This is the rear half of a robot's head shell, and also what fixes the head to the neck: a flat bracket face, 30 mm above the roll axis and centred 54 mm behind the yaw axis, offers four M3 clearance holes on a 30 mm circle. The front half meets it 25 mm behind the yaw axis with three 5 mm pegs, at 75 mm above the roll axis and 42 mm to each side, and at 167 mm in the middle; separate trims cover both flanks, and the crown is at 195 mm. The bracket's own four screws, on a 19 mm circle round the roll axis, are driven from behind with the shell in place, a 40 mm microphone disc needs a seat inside, and the head weighs about 1 kg; 20 a year.

A curved shell, a load-carrying shelf and screw bosses in one piece, twenty times a year, call for printed PA12, painted black. The wall is 2.5 mm.

Across the inside runs a solid shelf 9 mm thick, which lies on the bracket. Its four 2.3 mm holes take thread-forming screws from below that bite nearly 7 mm, and it joins the shell's walls, so the head's weight spreads into them. The microphone disc is bonded on top, and an 8 mm hole beside the bracket passes its lead.

Four 6.6 mm holes through the back of the shell line up with the bracket's screws, so the shell goes on and comes off with a long key. The front half must be off meanwhile: the microphones' lead comes out of the neck, and its plug can only be reached from the front, above the shelf.

At the seam, three bosses have 6.2 mm sockets for the 5 mm pegs, because large prints scatter in size. Screws from behind draw the front half in. The flanks are flat, where the trims lie.

The part in CadQuery (millimetres):

```python
"""Skull, drawn where it stands on the robot: z up from the floor, y backward. The roll axis lies at z = 1585, the yaw axis at x = 0, y = 5."""

import math
import cadquery as cq

HEIGHT = 1780
SPINE_Y = 5  # the plane of the hip, waist and neck yaw axes
NECK_Z = 1585  # where neck pitch and roll cross
MINI_OUTPUT_PCD, MINI_CASE_PCD, MINI_PLATE = 19, 30, 6
MINI_OFFSET = 24  # from an axis to the bracket's plate beside it
WALL, SEAM, BOSS_D, WELL_D = 2.5, 0.6, 8.6, 6.2
WELL_HOLE = 3.9  # with room for the scatter of large printed halves
HEAD_ROWS = [(1536, -48, 48, -72, 86, 2.8, 1.7), (1565, -58, 58, -79, 94, 2.8, 1.7), (1601, -68, 68, -85, 100, 2.7, 1.8),
             (1648, -78, 78, -88, 105, 2.6, 2), (1695, -83, 83, -86, 106, 2.5, 2.2), (1727, -80, 80, -76, 99, 2.4, 2.2),
             (1752, -67, 67, -57, 83, 2.3, 2.2), (1770, -42, 42, -31, 57, 2.1, 2.1), (1778, -19, 19, -8, 33, 2, 2),
             (HEIGHT, -4, 4, 8, 17, 2, 2)]
VISOR_EDGE = [(37, 1530), (73, 1790)]  # the flat sides of visor and skull: x, z
NECK_D = 92
NECK_TOP = 1577
FAR = 400  # beyond any piece


def section(z, x0, x1, y0, y1, front, back):
    """A closed curve at height z. Fullness 2 is an ellipse, 4 nearly square."""
    points = []
    for quarter, power in enumerate((back, front, front, back)):
        turns = [math.radians(90 * (quarter + 1 + k / 90)) for k in range(91)]
        swell = lambda v: math.copysign(abs(round(v, 12)) ** (2 / power), v)
        fine = [cq.Vector((x0 + x1 + (x1 - x0) * swell(math.cos(t))) / 2, (y0 + y1 + (y1 - y0) * swell(math.sin(t))) / 2, z) for t in turns]
        run = [0]
        for a, b in zip(fine, fine[1:]):
            run.append(run[-1] + (b - a).Length)
        for s in (run[-1] * k / 6 for k in range(6)):
            i = sum(r <= s for r in run) - 1
            points.append(fine[i] + (fine[i + 1] - fine[i]) * ((s - run[i]) / (run[i + 1] - run[i])))
    return cq.Wire.assembleEdges([cq.Edge.makeSpline(points, periodic=True, parameters=list(range(25)))])


def even(rows):
    """Rows at even steps, on curves that pass through the given ones and never overshoot them."""
    steps = [math.hypot(b[0] - a[0], max(abs(v - u) for u, v in zip(a[1:5], b[1:5]))) for a, b in zip(rows, rows[1:])]
    rates = [[(v - u) / h for u, v in zip(a, b)] for a, b, h in zip(rows, rows[1:], steps)]
    slopes = [rates[0], *([2 * p * q / (p + q) if p * q > 0 else 0 for p, q in zip(a, b)] for a, b in zip(rates, rates[1:])), rates[-1]]
    out, count = [], 2 * len(rows)
    for i in range(count):
        s, k = i * sum(steps) / (count - 1), 0
        while k < len(steps) - 1 and s > steps[k]:
            s, k = s - steps[k], k + 1
        t, h = s / steps[k], steps[k]
        out.append([(1 + 2 * t) * (1 - t) ** 2 * a + t * (1 - t) ** 2 * h * p + t * t * (3 - 2 * t) * b + t * t * (t - 1) * h * q
                    for a, b, p, q in zip(rows[k], rows[k + 1], slopes[k], slopes[k + 1])])
    return out


def body(rows, wall=0.0, below=0.0, above=0.0):
    """A smooth solid through rows.
    With a wall it is the room inside, whose ends lie further out by below and above."""
    rows = even(rows)
    if wall:
        near = [(rows[max(k - 1, 0)], rows[min(k + 1, len(rows) - 1)]) for k in range(len(rows))]
        slopes = [[(b[i] - a[i]) / (b[0] - a[0]) * (-1) ** i for i in range(1, 5)] for a, b in near]
        lifts = [-below, *[wall * math.sin(math.atan(sum(flare) / 4)) for flare in slopes[1:-1]], above]
        for row, flare, lift in zip(rows, slopes, lifts):
            row[0] += lift
            for i, s in enumerate(flare, 1):
                row[i] -= (wall * math.hypot(1, s) - lift * s) * (-1) ** i
    return cq.Workplane(obj=cq.Solid.makeLoft([section(*row) for row in rows]))


HEAD_DECK_Z, HEAD_DECK_Y = NECK_Z + MINI_OFFSET + MINI_PLATE, SPINE_Y + 2 * MINI_OFFSET + MINI_PLATE
HEAD_SEAM_Y, HEAD_TIES = 30, [(-42, 1660), (42, 1660), (0, 1752)]
HEAD_BOTTOM_Z = 1561


def between_trims(wall=0.0):
    (x0, z0), (x1, z1) = VISOR_EDGE
    corners = [(x0 - wall, z0), (x1 - wall, z1), (wall - x1, z1), (wall - x0, z0)]
    return cq.Workplane("XZ").polyline(corners).close().extrude(FAR, both=True)


def tie_holes(diameter, start, end):
    """Cylinders along y at the ties."""
    return cq.Workplane("XZ", origin=(0, start, 0)).pushPoints(HEAD_TIES).circle(diameter / 2).extrude(start - end)


# the room inside, less the deck and the screw posts
deck = (
    cq.Workplane("XY", origin=(0, HEAD_DECK_Y - 24, HEAD_DECK_Z))
    .box(2 * FAR, FAR, 9, centered=(True, False, False))
)
room = (
    body(HEAD_ROWS[:-1], WALL, 1, -WALL)
    .intersect(between_trims(WALL))
    .cut(deck)
    .cut(tie_holes(BOSS_D, -FAR, FAR))
)

# the rear half of the cover
rear = (
    cq.Workplane("XY", origin=(0, HEAD_SEAM_Y + SEAM / 2, HEAD_BOTTOM_Z))
    .box(2 * FAR, FAR, FAR, centered=(True, False, False))
)
neck = cq.Workplane("XY", origin=(0, SPINE_Y, 1500)).circle((NECK_D + 5) / 2).extrude(NECK_TOP + 4 - 1500)
skull = body(HEAD_ROWS).intersect(between_trims()).intersect(rear).cut(room).cut(neck)

# sockets for the pegs, and screw holes at the bottom of wells with a floor of one wall
floor_y = HEAD_SEAM_Y + 2
skull = (
    skull
    .cut(tie_holes(WELL_D, HEAD_SEAM_Y, floor_y))
    .cut(tie_holes(WELL_HOLE, floor_y, floor_y + WALL))
    .cut(tie_holes(WELL_D, floor_y + WALL, FAR))
)

case_screws = (
    cq.Workplane("XY", origin=(0, HEAD_DECK_Y, HEAD_DECK_Z))
    .polarArray(MINI_CASE_PCD / 2, 45, 360, 4)
    .circle(2.3 / 2)
    .extrude(9)
)
cable_way = cq.Workplane("XY", origin=(0, HEAD_DECK_Y + 27, HEAD_DECK_Z)).circle(8 / 2).extrude(9)
driver_ways = (  # ways for the driver
    cq.Workplane("XZ", origin=(0, HEAD_DECK_Y, NECK_Z))
    .polarArray(MINI_OUTPUT_PCD / 2, 45, 360, 4)
    .circle(6.6 / 2)
    .extrude(-FAR)
)

result = skull.cut(case_screws).cut(cable_way).cut(driver_ways)
```
